We need 100,000 raised panels a year, in the accent colour, for the outside of a toy robot's right thigh. Take the hip's axis on the leg's middle plane as datum, x outward, y back, z up. The thigh's flat outer face leans: it lies at x 14.0 at z −29, where it spans y −33 to −3, and at x 9.4 at z 3, where it spans y −19 to 2. Below z −29 it stands nearly upright, and lies at x 14.2 at z −43, where it spans y −34 to −5. It has 3.1 mm holes along x at (y, z) = (−19, −29) and (−16, −15), and at (−9, −21) a 6.4 mm boss, its top at x 13.5, with a 1.65 mm pilot hole. The panel bears no load, yet a child must not be able to prise it off by hand.

The job is colour and relief, held on firmly. ABS moulded in the accent colour needs no paint, and a change of colour leaves the thigh alone.

The panel follows the face's lean and stands about 3.5 to 4.5 mm proud of it, most at its lower end, where the thigh is nearly upright. Solid, it would sink and cool slowly, so it is hollowed to a wall of about 1.3 mm over its top. Its rim is cut to the thigh's own surface with 0.08 mm to spare, which leaves no gap for a fingernail.

Two pegs, 2.96 mm at the root, place it in the 3.1 mm holes. One 2 mm screw holds it: a boss inside the panel bears on the thigh's boss at x 13.5, with 1.2 mm of plastic under the head, and a 4.2 mm well sinks the head below the surface. The outer face has a fine line and a shallow recess as decoration.

CAD program (CadQuery, mm):

```python
"""Right thigh panel. It is built as a left one and mirrored, so outward is -x in the result. The hip's axis lies at y 8, z 143, and the leg's middle plane at x 0."""

import math
import cadquery as cq

BOSS_WALL = 1.2
DRAFT = 0.8
END_DRAFT = 1.5
GLUE = 0.08  # gap between the panel's rim and the thigh; no glue is used here
GROOVE = 0.7
SMOOTH = 99  # as an ease: the blend takes the whole of both sides
SMALL_D, SMALL_WELL = 2, 4.2
SEW_SCALE = 0.005  # faces are sewn at this scale, where the fixed sewing tolerance spans 0.0002 mm of the part
LIMB_EASES = [1.2, 1.2, 1.2, 1.2]
THIGH = [
    (97.3, 0, -27.6, 4.5, (12.2, 14.7), (3, 3.5, 0.7), (3, 3, 0.5), 0),
    (100, 0.5, -30, 6, (14.2, 16.8), (3.5, 4, 1), (3, 3, 0.5), 0),
    (114, 1, -28.8, 8, (14, 16.8), (3.3, 4, 1.2), (3, 3, 0.5), -3),
    (118, 1, -28, 8.8, (13.7, 15), (3.3, 4, 1.2), (3, 3, 0.5), -3),
    (130, SMOOTH, -24, 11.8, (11.7, 14.6), (3, 3.5, 1.2), (3, 3.6, 0.5), -4),
    (135, 2, -20.8, 13, (10.8, 12.6), (3, 3.2, 1.2), (3, 3.8, 0.5), -3),
    (146, 2, -14, 13.6, (9.4, 12.4), (3, 3.2, 1), (3, 3.8, 0.5), 0),
    (151.4, SMOOTH, -10.2, 11.8, (8.6, 9.4), (3, 3, 0.8), (3, 3.6, 0.5), 0),
    (153.5, 0, -2.6, 6.6, (6, 7.4), (2.6, 2.5, 0.5), (2.6, 2.5, 0.5), 0),
]
PANEL = [(-7, 148.4, 2), (-14.4, 138, SMOOTH), (-22.2, 124, SMOOTH), (-24.4, 111, SMOOTH), (-12, 102.8, SMOOTH), (2, 108, SMOOTH), (7.5, 130, SMOOTH),
         (9.6, 146, 2), (3, 150, 2)]
PANEL_HIGH, PANEL_FALL, PANEL_PEGS = 3.6, 0.135, [(-11, 114), (-8, 128)]
PANEL_SCREW, PANEL_SEAT = (-1, 122), 13.5


def lean(degrees):
    return math.tan(math.radians(degrees))


def spans(corners, eases):
    """Splits a run of corners into straights and blends. A span lists its poles as (corner, part of the way to the next)."""
    cuts = []
    for length, a, b in zip(corners, eases, eases[1:]):
        start, end = min(a / length, 0.4), min(b / length, 0.4)
        if SMOOTH in (a, b):
            start, end = (0.5, 0.5) if a == b else (1 - end, end) if a == SMOOTH else (start, 1 - start)
        cuts.append((start, 1 - end))
    found = []
    for k, (start, end) in enumerate(cuts):
        following = (k + 1) % len(cuts)
        if SMOOTH not in eases[k:k + 2]:
            found.append([(k, start), (k, end)])
        if eases[k + 1]:
            found.append([(k, end), (k, 1), (following, cuts[following][0])])
    return found


def poles(points, eases, closed):
    """The poles of each span of a polygon with eased corners."""
    points, eases = (points + points[:1], [*eases, eases[0]]) if closed else (points, [0, *eases, 0])
    lengths = [(b - a).Length for a, b in zip(points, points[1:])]
    return [[points[k] + (points[k + 1] - points[k]) * t for k, t in span] for span in spans(lengths, eases)]


def curve(points):
    return cq.Edge.makeLine(*points) if len(points) == 2 else cq.Edge.makeBezier(list(points))


def blend(a, b, c, t):
    """The point at t on the blend with poles a, b and c."""
    return a * (1 - t) ** 2 + b * (2 * t * (1 - t)) + c * t ** 2


def patch(grid):
    """A face over a grid of poles, two or three each way."""
    if len(grid) == len(grid[0]) == 2:
        (a, b), (d, c) = grid
        if abs((b - a).cross(d - a).normalized().dot(c - a)) < 1e-8:
            return cq.Face.makeFromWires(cq.Wire.makePolygon([a, b, c, d], close=True))
    if len(grid[0]) == 2:
        grid = [*zip(*grid)]
    if len(grid) == 2:
        return cq.Face.makeRuledSurface(curve(grid[0]), curve(grid[1]))
    steps = [k / 16 for k in range(17)]
    points = [[blend(*(blend(*row, t) for row in grid), s) for t in steps] for s in steps]
    return cq.Face.makeSplineApprox(points, tol=1e-5, minDeg=3, maxDeg=8)


def sculpt(net, across, closed=False):
    """A solid over a net of sections, each (ease, corners). across: the ease of each corner. An open net is a half, flat on its parting."""
    rows = [poles(points, across, closed) for _, points in net]
    steps = [sum((q - p).Length for p, q in zip(a[1], b[1])) / len(a[1]) for a, b in zip(net, net[1:])]
    grids = [[[[p + (q - p) * t for p, q in zip(rows[k][j], rows[k + 1][j])] for k, t in band] for j in range(len(rows[0]))]
             for band in spans(steps, [0, *(ease for ease, _ in net[1:-1]), 0])]
    faces = [patch(grid) for band in grids for grid in band]
    ends = [[] if closed else [cq.Edge.makeLine(row[0][0], row[-1][-1])] for row in (rows[0], rows[-1])]
    outlines = [[*map(curve, row), *end] for row, end in zip((rows[0], rows[-1]), ends)]
    if not closed:
        outlines.append([curve([line[k] for line in band[k]]) for k in (0, -1) for band in grids] + ends[0] + ends[1])
    faces += [cq.Face.makeFromWires(cq.Wire.assembleEdges(edges)) for edges in outlines]
    skin = cq.Shell.makeShell([face.scale(SEW_SCALE) for face in faces])
    return cq.Solid.makeSolid(skin.scale(1 / SEW_SCALE))


def swollen(net, by, past=1.0):
    """The net of a half with all its faces moved outward. It then runs on past its parting, so that it cuts cleanly."""
    rows = [points for _, points in net]
    count, middle = len(rows[0]), [sum(row, cq.Vector()) * (1 / len(row)) for row in rows]

    def area(k):
        return sum(((a - middle[k]).cross(b - middle[k]) for a, b in zip(rows[k], rows[k][1:] + rows[k][:1])), cq.Vector()).normalized()

    turn = math.copysign(1, area(0).dot(middle[-1] - middle[0]))
    moved = []
    for k, row in enumerate(rows):
        moved.append([])
        for j, p in enumerate(row):
            normals = [((row[j + dj] - p).cross(rows[k + dk][j] - p) * (dj * dk * turn)).normalized()
                       for dj in (1, -1) for dk in (1, -1) if 0 <= k + dk < len(rows) and 0 <= j + dj < count]
            cap = area(k) * (turn if k else -turn) if k in (0, len(rows) - 1) else cq.Vector()
            shift = cap * by
            for _ in range(12):
                miss = sum((n * (by - n.dot(shift)) for n in normals), cq.Vector()) * (1 / len(normals))
                shift = shift + miss - cap * miss.dot(cap)
            moved[-1].append(p + shift)
    up = (rows[0][-1] - rows[0][0]).cross(rows[-1][0] - rows[0][0]).normalized()
    up = up * math.copysign(1, up.dot(rows[0][1] - rows[0][0]))
    for old, new in zip(rows, moved):
        for rim, beside in ((0, 1), (-1, -2)):
            way = old[rim] - old[beside]
            new[rim] = new[beside] - way * (((new[beside] - old[rim]).dot(up) + past) / way.dot(up))
    return [(ease, row) for (ease, _), row in zip(net, moved)]


def drafted(net):
    """Tilts the two end sections of an upright half, which gives its top and bottom their draft."""
    def tilt(row, way):
        return row[0], [p + cq.Vector(0, 0, way * lean(END_DRAFT) * abs(p.x)) for p in row[1]]

    return [tilt(net[0], 1), *net[1:-1], tilt(net[-1], -1)]


def grown(outline, by):
    """A polygon with each side moved outward."""
    points = [cq.Vector(p[0], p[1], 0) for p in outline]
    turn = math.copysign(1, sum(a.cross(b).z for a, b in zip(points, points[1:] + points[:1])))
    normals = [(b - a).normalized().cross(cq.Vector(0, 0, turn)) for a, b in zip(points, points[1:] + points[:1])]
    moved = [p + (a + b) * (by / (1 + a.dot(b))) for p, a, b in zip(points, normals[-1:] + normals, normals)]
    return [(p.x, p.y, *old[2:]) for p, old in zip(moved, outline)]


def stack(plane, outline, levels, ease=0):
    """An outline, its corners (u, v) or (u, v, ease), lofted through levels (height, inset) or (height, inset, ease)."""
    net = [((*level, 0)[2], [plane.toWorldCoords((p[0], p[1], level[0])) for p in grown(outline, -level[1])]) for level in levels]
    return sculpt(net, [(*p, ease)[2] for p in outline], closed=True)


def pad(plane, outline, start, end, draft=DRAFT):
    """An outline extruded with draft. It narrows toward its end, or widens if the draft is negative."""
    return stack(plane, outline, [(start, 0), (end, abs(end - start) * lean(draft))])


def stroke(path, width):
    """The outline of a rib or groove along a path."""
    points = [cq.Vector(p[0], p[1], 0) for p in path]
    normals = [(b - a).normalized().cross(cq.Vector(0, 0, 1)) for a, b in zip(points, points[1:])]
    sides = [(a + b) * (width / 2 / (1 + a.dot(b))) for a, b in zip(normals[:1] + normals, normals + normals[-1:])]
    return [(p.x, p.y) for p in [p + s for p, s in zip(points, sides)] + [p - s for p, s in zip(points, sides)][::-1]]


def turned(at, profile):
    """A profile of corners (radius, height), revolved about an axis along x through at (y, z)."""
    plane = cq.Plane(origin=(0, *at), xDir=(0, 0, 1), normal=(0, 1, 0))
    return cq.Workplane(plane).polyline(profile).close().revolve(360, (0, 0), (0, 1))


def post(at, d, start, end, draft=-DRAFT):
    """A round boss or core pin, of diameter d at its start. It widens toward its end."""
    return turned(at, [(0, start), (d / 2, start), (d / 2 - abs(end - start) * lean(draft), end), (0, end)])


def limb_net(rows):
    """Sections of a limb's outer half, with chamfered corners front and back."""
    net = []
    for z, ease, front, back, (wide, _), nose, tail, rake in rows:
        corners = [(0, front), (wide - nose[0], front + nose[2]), (wide, front + nose[1]), (wide, back - tail[1]), (wide - tail[0], back - tail[2]), (0, back)]
        net.append((ease, [cq.Vector(x, y, z + rake * (y - front) / (back - front)) for x, y in corners]))
    return drafted(net)


def make_left_thigh_panel():
    """A hollow boss on the thigh. Two pegs place it, and one screw holds it."""
    thigh = limb_net(THIGH)
    slope = cq.Plane(origin=(THIGH[2][4][0] + THIGH[2][0] * PANEL_FALL, 0, 0), xDir=(0, 1, 0), normal=(1, 0, PANEL_FALL))
    outline = [(y, z * math.hypot(1, PANEL_FALL), ease) for y, z, ease in PANEL]

    hollow = cq.Workplane(obj=stack(slope, outline, [(-6, -0.2), (0.3, 1.3), (PANEL_HIGH - 1.8, 2.35), (PANEL_HIGH - 1.3, 2.7, SMOOTH), (PANEL_HIGH - 1.3, 3.3)]))
    for at in PANEL_PEGS:
        hollow = hollow.cut(post(at, 2.96, 13, 22, 0))
    hollow = hollow.cut(post(PANEL_SCREW, SMALL_WELL + 2 * BOSS_WALL, PANEL_SEAT, 30))

    panel = (
        cq.Workplane(obj=stack(slope, outline, [(-5, -1.3), (0.8, 0, 0.4), (PANEL_HIGH, 2.2)]))
        .cut(hollow)
        .cut(cq.Workplane(obj=sculpt(swollen(thigh, GLUE), LIMB_EASES)))
    )
    for at in PANEL_PEGS:
        panel = panel.union(turned(at, [(0, 14.6), (1.48, 14.6), (1.44, 10.7), (1.2, 10.2), (0, 10.2)]))
    panel = panel.cut(post(PANEL_SCREW, SMALL_D + 0.3, 12, 16, 0)).cut(post(PANEL_SCREW, SMALL_WELL, PANEL_SEAT + BOSS_WALL, 22))

    groove = pad(slope, stroke([(-19.5, 120), (-14, 123.5), (-9, 138), (-3, 146), (2.5, 146)], GROOVE), PANEL_HIGH - 0.3, PANEL_HIGH + 1, -12)
    notch = cq.Workplane(obj=pad(slope, [(-23, 127.5), (-18.2, 127.5), (-13, 138.6), (-17.5, 139.6)], PANEL_HIGH - 2, PANEL_HIGH + 1, -10)).cut(
        cq.Workplane(obj=stack(slope, outline, [(-1, 0), (0.8, 0.4), (PANEL_HIGH + 2, 3.9)]))
    )
    return panel.cut(cq.Workplane(obj=groove)).cut(notch)


piece = make_left_thigh_panel()

result = piece.mirror("YZ")
```
